Front half of a drone's camera housing, tilted by hand through 90° from level to nose down. Datum: tilt axis along x, y rearward, z up.

- Rear half: bonded at y 0. Half outline corners (x, z): (10.4, -10.4), (11.7, -4.7), (11.7, 9.7), (8.9, 13.5).
- Side supports: inner faces at x ±13, walls 1.1 mm, bearing holes 6.2 mm. Slots there, radii 4.6 to 7.55 mm, run from y -2.22 below the axis to z 0.02 behind it, to end the travel.
- Friction: an O-ring 6 × 1 mm each side, squeezed to 0.8 mm.
- Leads with 2 mm plugs leave along the axis.
- Camera module: 8 × 8 × 4 mm, lens 5 mm across and 1 mm long, centred at z -4.1.
- Window: 1 mm thick, corners (±8.2, -8.9), (±8.4, -1.8), (0, 1.7), flush, with a gate mark on its back at (6.8, -7.5).
- It should look like a three-lens camera; reach 18 mm forward at most.
- 100,000 a year.

Splitting the housing on the tilt axis puts half of each pivot on this part, so no separate pins are needed. It is ABS, injection moulded, and the core draws straight out through the open back.

Half-trunnions of 6 mm turn in the 6.2 mm holes, with a 3.6 mm bore for leads and plugs. Collars end at x ±12.2, which leaves the O-rings their 0.8 mm. A lug 2.2 mm square under each pivot enters the slot and meets one end when level and the other when straight down.

The face lies 15.5 mm ahead of the axis and is 2.2 mm thick. The window takes 1 mm of that, and the lens sits in the remaining 1.2 mm with 0.2 mm to spare. Two ribs locate the module sideways, and a small pit clears the window's gate mark.

Two dummy lenses in a sunken mask give the three-lens look. Eight shallow grooves on top are decoration, and cost the tool one slide.

The model, in CadQuery:

```python
"""Camera front, in the whole drone's coordinates: the brief's datum, the tilt axis, lies at y -69.5, z 21.7."""

import math
import cadquery as cq

WALL = 1.0
THICK_WALL = 1.1
RIB_DRAFT = 0.6
TILT_Y = -69.5
TILT_Z = 21.7
CAMERA_FACE_Y = -85
CAMERA_FACE_T = 2.2
CAMERA_FACE = ((9.2, 11.9, 1.8), (9.5, 21, 6), (11.3, 29.3, 1.4), (8.7, 32.4, 1.4))
CAMERA_WAIST = ((10.4, 11.3, 2), (11.7, 17, 6), (11.7, 31.4, 1.4), (8.9, 35.2, 1.4))
WINDOW, WINDOW_T = ((8.2, 12.8, 1.3), (8.4, 19.9, 1.3), (0, 23.4, 2)), 1
WINDOW_GATE, GATE_ROOM = (6.8, 14.2), (1.6, 0.6)  # on the window's back, and the width and depth of the room for a gate's vestige
MASK, MASK_DEEP, DUMMY_EYE, DUMMY_EYE_D = ((0.4, 24.2), (8.5, 21), (10.2, 29.1), (8.1, 31.4), (0.4, 31.4)), 0.7, (5.6, 27.6), 6
GROOVES, GROOVE_PITCH, GROOVE_W, GROOVE_Y, GROOVE_DEEP = 8, 1.75, 0.9, (-80.5, TILT_Y), 0.35
COLLAR_D, COLLAR_X, TRUNNION_D, TRUNNION_X, TRUNNION_BORE = 16, 12.2, 6, 15, 3.6
LUG_R = 5.9
LUG_W = 2.2
SENSOR_Z = 17.6
SENSOR_W = 8
SENSOR_LENS_D = 5


def twin(points):
    """A half outline that runs up the +x side, closed down the -x side."""
    return [*points, *((-p[0], *p[1:]) for p in reversed(points) if p[0])]


def outline(y, points, soft=False):
    """A wire across y through corners (x, z, radius); soft corners are blends for lofting."""
    corners = [cq.Vector(p[0], y, p[1]) for p in points]
    runs = []
    for k, p in enumerate(points):
        here, back, on = corners[k], corners[k - 1], corners[(k + 1) % len(corners)]
        a, b = (back - here).normalized(), (on - here).normalized()
        half = math.acos(a.dot(b)) / 2
        reach = p[2] / math.tan(half)
        runs.append([here + a * reach, here + (a + b).normalized() * (p[2] / math.sin(half) - p[2]), here + b * reach])
    edges = []
    for corner, run, following in zip(corners, runs, runs[1:] + runs[:1]):
        edges.append(cq.Edge.makeBezier([run[0], corner, run[2]]) if soft else cq.Edge.makeThreePointArc(*run))
        if (run[-1] - following[0]).Length > 1e-6:
            edges.append(cq.Edge.makeLine(run[-1], following[0]))
    return cq.Wire.assembleEdges(edges)


def inset(points, by):
    """The same corners, with each side moved inward."""
    turn = math.copysign(1, sum(p[0] * q[1] - q[0] * p[1] for p, q in zip(points, [*points[1:], points[0]])))
    moved = []
    for k, p in enumerate(points):
        here, back, on = (cq.Vector(*points[i % len(points)][:2]) for i in (k, k - 1, k + 1))
        a, b = (cq.Vector(-v.y, v.x).normalized() * turn for v in (here - back, on - here))
        to = here + (a + b) * (by / (1 + a.dot(b)))
        convex = math.copysign(1, a.cross(b).z * turn)
        moved.append((to.x, to.y, max(p[2] - by * convex, 0.3)))
    return moved


def skin(*wires):
    return cq.Workplane(obj=cq.Solid.makeLoft(list(wires), True))


def pin(x, d):
    """A cylinder on the tilt axis, from -x to x."""
    return cq.Workplane("YZ", origin=(0, TILT_Y, TILT_Z)).circle(d / 2).extrude(x, both=True)


def roofed(points):
    """The half outline, thicker under the grooves."""
    x, z, r = points[-1]
    return [*points[:-1], (x, z - GROOVE_DEEP, r)]


def camera_top(y):
    return CAMERA_FACE[-1][1] + (CAMERA_WAIST[-1][1] - CAMERA_FACE[-1][1]) * (y - CAMERA_FACE_Y) / (TILT_Y - CAMERA_FACE_Y)


SENSOR_Y = CAMERA_FACE_Y + CAMERA_FACE_T

# Ribs for the module, drafted from their root to their tip
rib_length = SENSOR_Y + 3 - CAMERA_FACE_Y
spread = 2 * rib_length * math.tan(math.radians(RIB_DRAFT))
seat = (
    cq.Workplane("ZX", origin=(SENSOR_W / 2 + 0.08 + WALL / 2, CAMERA_FACE_Y, SENSOR_Z))
    .rect(6 + spread, WALL + spread)
    .extrude(rib_length, taper=RIB_DRAFT)
    .mirror("YZ", union=True)
)

# The shell, with its halves of the collars and hollow trunnions
collar_end = COLLAR_X - 10 * math.tan(math.radians(RIB_DRAFT))
collar = pin(COLLAR_X + 1, COLLAR_D).intersect(
    cq.Workplane("XY")
    .polyline([(-COLLAR_X, TILT_Y), (COLLAR_X, TILT_Y), (collar_end, TILT_Y - 10), (-collar_end, TILT_Y - 10)])
    .close()
    .extrude(40)
)
trunnion = (
    pin(TRUNNION_X, TRUNNION_D)
    .edges("%CIRCLE and (<X or >X)")
    .chamfer(0.3)
    .intersect(cq.Workplane("XY").box(40, 5, 40).translate((0, TILT_Y - 2.5, TILT_Z)))
)
outer = (
    skin(outline(TILT_Y, twin(CAMERA_WAIST), soft=True), outline(CAMERA_FACE_Y, twin(CAMERA_FACE), soft=True))
    .faces("<Y")
    .edges()
    .fillet(0.5)
)
room = skin(
    outline(TILT_Y, inset(twin(roofed(CAMERA_WAIST)), THICK_WALL), soft=True),
    outline(SENSOR_Y, inset(twin(roofed(CAMERA_FACE)), THICK_WALL), soft=True),
).cut(seat)
front = outer.union(collar).union(trunnion).cut(room).cut(pin(TRUNNION_X + 2, TRUNNION_BORE))

lug_x0, lug_x1 = COLLAR_X - 0.5, TRUNNION_X - 0.7
lugs = (
    cq.Workplane("XY")
    .box(lug_x1 - lug_x0, LUG_W, LUG_W)
    .translate(((lug_x0 + lug_x1) / 2, TILT_Y - LUG_W / 2, TILT_Z - LUG_R))
    .mirror("YZ", union=True)
)
front = front.union(lugs)

# Grooves along the top
y0, y1 = GROOVE_Y
groove = (
    cq.Workplane("YZ")
    .polyline([
        (y0, camera_top(y0) - GROOVE_DEEP),
        (y1, camera_top(y1) - GROOVE_DEEP),
        (y1, camera_top(y1) + 1),
        (y0, camera_top(y1) + 1),
    ])
    .close()
    .extrude(GROOVE_W / 2, both=True)
)
for k in range(GROOVES):
    front = front.cut(groove.translate(((k - (GROOVES - 1) / 2) * GROOVE_PITCH, 0, 0)))

# The window's recess, the sensor's lens and the room for the gate
window = cq.Solid.extrudeLinear(outline(CAMERA_FACE_Y, inset(twin(WINDOW), -0.05)), [], cq.Vector(0, WINDOW_T, 0))
lens = cq.Workplane("XZ", origin=(0, CAMERA_FACE_Y, SENSOR_Z)).circle((SENSOR_LENS_D + 0.2) / 2).extrude(-3)
gate = (
    cq.Workplane("XZ", origin=(WINDOW_GATE[0], CAMERA_FACE_Y, WINDOW_GATE[1]))
    .circle(GATE_ROOM[0] / 2)
    .extrude(-(WINDOW_T + GATE_ROOM[1]))
)
front = front.cut(cq.Workplane(obj=window)).cut(lens).cut(gate)

# Two dummy lenses in their mask
mask = (
    cq.Workplane("XZ", origin=(0, CAMERA_FACE_Y, 0))
    .polyline(MASK)
    .close()
    .extrude(-MASK_DEEP, taper=10)
    .mirror("YZ", union=True)
)
eye_r = DUMMY_EYE_D / 2
eyes = (
    cq.Workplane("XY", origin=(DUMMY_EYE[0], CAMERA_FACE_Y, DUMMY_EYE[1]))
    .polyline([
        (0, MASK_DEEP),
        (eye_r, MASK_DEEP),
        (eye_r - 0.2, 0.1),
        (eye_r - 0.7 - 0.4 * 0.1 / 0.6, 0.1),
        (eye_r - 1.1, 0.6),
        (1.3, 0.6),
        (0.8, 0.25),
        (0, 0.25),
    ])
    .close()
    .revolve(360, (0, 0), (0, 1))
    .mirror("YZ", union=True)
)
front = front.cut(mask).union(eyes)

result = front
```
